This part closes the front of a power wheelchair's welded 6061 frame and carries its front lifting arm. Datum: the chair's middle (x) and the floor (z), in mm.

- It covers the ends of two side walls, outer faces at x ±145, top at z 317. A sloping floor meets it at z 68.
- Four pivot brackets sit on its front, centred at x ±44. Each takes four M6 screws, at ±22 from its centre, on rows z 83 and 109 (lower pair) or 221 and 247 (upper pair).
- The upper pair pulls forward with 4.7 kN and up with 4.3 kN; the lower pair presses down with 3.2 kN.
- Two rockers within x ±50 swing back through its plane, down to z 297. Leads cross above z 280, from x -112 to 90.
- A lead guard takes two M4 screws from behind, at x 84, z 84 and 116.
- A battery stands 19 mm behind its front face.

Outdoor use. Three a year.

The brackets pull on threads in this plate, so the threads set its thickness. I take 10 mm of 6061-T6, which welds to the side walls and lets an M6 screw in by 8 mm, 1.3 diameters of thread. The upper pair's 4.7 kN over eight screws is about 0.6 kN each before prying. It also leaves 9 mm to the battery.

The rockers and leads need an opening at the top. I cut it from x -120 to 100, with its sill at z 272: 25 mm under the rockers' lowest point and 25 mm above the top row of screws. The lower corners have 20 mm radii, because the plate is loaded right beside them. What remains on each side runs up to z 317, so both walls are joined over their full height.

The outline is laser-cut. The sixteen M6 threads are drilled in a jig, and the guard's two screws pass through 4.5 mm holes.

CAD program (CadQuery, mm):

```python
"""Front plate, drawn flat: y here is the height above the floor (the brief's z), and z runs forward from the plate's rear face."""

import cadquery as cq


def grid(xs, ys):
    return [(x, y) for x in xs for y in ys]


CLEAR = {3: 3.4, 4: 4.5, 5: 5.5, 6: 6.6, 8: 9, 10: 11}
HALF = 145
FRONT_T = 10
TOP = 317
CHIN_Z = 68
WINDOW = (-120, 100, 272)  # the front plate's opening: from x, to x, sill
FRONT_PIVOT, ROCKER_PIVOT = (-90, 58), (-90, 272)
LINK_X = 44
CLEVIS_SCREWS = grid((-22, 22), (25, 51))
GUARD_X, GUARD_W, GUARD_Z = 78, 12, (84, 116)


def clevis_places():
    """The four clevis brackets on the front plate; the upper pair hangs upside down."""
    return [(s * LINK_X, pivot[1], up) for pivot, up in ((FRONT_PIVOT, 1), (ROCKER_PIVOT, -1)) for s in (-1, 1)]


x0, x1, sill = WINDOW
plate = (
    cq.Workplane("XY")
    .polyline([(-HALF, CHIN_Z), (HALF, CHIN_Z), (HALF, TOP), (x1, TOP), (x1, sill), (x0, sill), (x0, TOP), (-HALF, TOP)])
    .close()
    .extrude(FRONT_T)
)
plate = plate.edges("|Z").filter(lambda e: abs(e.Center().y - sill) < 0.01).fillet(20)
plate = plate.edges("|Z").filter(lambda e: abs(e.Center().y - TOP) < 0.01 and abs(e.Center().x) < HALF - 1).fillet(3)

bolts = [(x + up * px, y + up * py) for x, y, up in clevis_places() for px, py in CLEVIS_SCREWS]
plate = plate.faces(">Z").workplane(origin=(0, 0, 0)).pushPoints(bolts).hole(6)
plate = (
    plate.faces(">Z")
    .workplane(origin=(0, 0, 0))
    .pushPoints(grid((GUARD_X + GUARD_W / 2,), GUARD_Z))
    .hole(CLEAR[4])
)

result = plate
```
